- Job: closes the front of a soccer robot's belly against balls and other robots' feet, and ties its two side sheets together.
- Datum: top of the pelvis deck, the robot's midline, and the front face of the side sheets' flanges.
- Flanges: 2 mm thick, 15 to 29 mm from the midline on both sides, from 9 to 66 mm up. Clearance holes for M2.5 are 20 mm out, at heights 17 and 61 mm, with screws from behind.
- Two plugs on a circuit board, 7.5 mm each side of the midline and 46 to 56 mm up, must stay in sight and in reach of pliers.
- Room: the pelvis guard ends 7 mm up; screw heads under the chest hang down to 74.4 mm.
- Load: 65 N pressed on the front, anywhere.
- No sharp edges outside. Six a year.

A knock should neither dent the guard nor leave it bent, so it is acetal, milled as one thick frame. A mould would not pay for six.

It is 58 mm wide, flush with the side sheets, and runs from 9 to 74 mm up, between pelvis guard and chest screws. A window of 31 x 45 mm, centred 46 mm up, shows both plugs and lets pliers in.

The 10 mm thickness comes from the screws. They enter from behind, into M2.5 threads 7 mm deep, and the drill's point still leaves 1 mm of closed front. The side bars are 13.5 mm wide to hold these threads.

The top bar is the weakest, 5.5 mm high over a 31 mm window. With 65 N in its middle and no help from its ends, it sees 504 N mm / 86 mm³, about 6 MPa, far below acetal's yield. All front edges have a 1 mm bevel.

CAD program (FreeCAD, mm):

```python
"""Belly guard. A thick frame round a window, screwed from behind; y is up, z forward."""

from math import radians, tan

import FreeCAD as App
import Part
from FreeCAD import Vector

SLAB = 10
PITCH = {2: 0.4, 2.5: 0.45, 3: 0.5}
WAIST_X = 20
BELLY_HALF = 29
BELLY_GUARD_Z, BELLY_WINDOW, BELLY_WINDOW_Z, BELLY_BEVEL = (9, 74), (31, 45), 46, 1
BELLY_SCREWS = [(s * WAIST_X, z) for s in (1, -1) for z in (17, 61)]


def rounded(half, bottom, top, radius):
    """A block as thick as the slab, symmetric about x = 0, with round corners."""
    block = Part.makeBox(2 * half, top - bottom, SLAB, Vector(-half, bottom, 0))
    corners = [e for e in block.Edges if e.BoundBox.ZLength > SLAB / 2]
    return block.makeFillet(radius, corners)


def drilled_depth(d, depth):
    return depth + 3 * PITCH[d]


def tapped(d, depth):
    """A blind thread from z = 0 upward, with its deeper core hole and the drill's point."""
    core, end = (d - PITCH[d]) / 2, drilled_depth(d, depth)
    thread = Part.makeCylinder(d / 2, depth)
    drill = Part.makeCylinder(core, end)
    point = Part.makeCone(core, 0, core * tan(radians(31)), Vector(0, 0, end))
    return thread.multiFuse([drill, point]).removeSplitter()


def belly_outline():
    return rounded(BELLY_HALF, *BELLY_GUARD_Z, 3)


def belly_window():
    width, height = BELLY_WINDOW
    return rounded(width / 2, BELLY_WINDOW_Z - height / 2, BELLY_WINDOW_Z + height / 2, 5)


guard = belly_outline().cut(belly_window())
front_edges = [e for e in guard.Edges if e.BoundBox.ZMin > SLAB - 0.001]
guard = guard.makeChamfer(BELLY_BEVEL, front_edges)
for x, y in BELLY_SCREWS:
    guard = guard.cut(tapped(2.5, 7).translated(Vector(x, y, 0)))

result = guard
Part.show(result)
```
